- Job: the swivelling carrier for the single front roller of a 6.4 kg vacuum cleaner.
- Datum: floor z = 0, swivel axis vertical.
- Above: the body's recess has a flat ceiling at z = 26, 67 mm across there and wider below. The ceiling is 2.5 mm thick, with a hole that leaves 12.9 mm clear upright.
- Retention from above: a washer 16 × 1 mm and a 3.5 × 13 tapping screw.
- Roller: 22 mm across, 16 mm wide, turning on a 3 × 22 mm steel pin with one knurled end. Its axle sits at z = 11, 16 mm behind the swivel axis.
- Load: 63 N, the whole machine set down on its nose.
- Motion: free swivel all round, on dusty floors.
- 100,000 a year.

The carrier must turn easily under load and not lever itself out of the body. I mould it in acetal, which slides well without grease.

A disc 58 mm across bears on the recess's ceiling. The roller trails by 16 mm, well inside the disc's 29 mm radius, so the load presses the disc up instead of prising it off. A 12 mm boss passes through the hole and stands 2.8 mm high. The washer clamps on the boss and leaves 0.3 mm of play over the 2.5 mm ceiling.

Two cheeks hold the pin, 0.2 mm clear of the roller at their roots. At the axle they are about 2.5 mm thick, so 63 N gives 31.5 / (3 × 2.5) = 4.2 MPa under the pin. The 2.95 mm cross holes grip the 3 mm pin and are formed by side pins in the mould. The screw's boss hangs below the disc, so the thread gets its length without a thick plate.

The part in FreeCAD (millimetres):

```python
"""Caster."""

import math

import FreeCAD as App
import Part
from FreeCAD import Vector

WALL = 2.5
DRAFT = 0.6
PLAY = 0.3
PILOT = {2.9: 2.3, 3.5: 2.8, 4.2: 3.4}  # cored holes for tapping screws
CASTER_Z = 26
TRAIL = 16
CASTER_R = 11

DOWN = Vector(0, 0, -1)
slope = math.tan(math.radians(DRAFT))

plate = Part.makeCylinder(58 / 2, WALL, Vector(0, 0, CASTER_Z - WALL))
boss = Part.makeCylinder(12 / 2, WALL + PLAY, Vector(0, 0, CASTER_Z))

h = (CASTER_Z - 1) - 15.5
post = Part.makeCone(7.4 / 2, 7.4 / 2 - h * slope, h, Vector(0, 0, CASTER_Z - 1), DOWN)

# each flank is a wedge that narrows along its own y, turned to point down
h = (CASTER_Z - 1) - (CASTER_R - 6.5)
x, z = 14 / 2, (11 - 8.2) / 2
inset = h * slope
flanks = []
for y in ((8.2 + 11) / 2, -(8.2 + 11) / 2):
    flank = Part.makeWedge(
        -x, 0, -z, -z + inset, -x + inset,
        x, h, z, z - inset, x - inset,
    )
    flank.Placement = App.Placement(
        Vector(TRAIL, y, CASTER_Z - 1), App.Rotation(Vector(1, 0, 0), -90)
    )
    flanks.append(flank)

h = (CASTER_Z + 3) - 15
r = (PILOT[3.5] + 0.15) / 2
pilot = Part.makeCone(r, r - h * slope, h, Vector(0, 0, CASTER_Z + 3), DOWN)
axle = Part.makeCylinder(2.95 / 2, 40, Vector(TRAIL, -20, CASTER_R), Vector(0, 1, 0))

result = plate.multiFuse([boss, post] + flanks).cut(pilot).cut(axle).removeSplitter()
Part.show(result)
```
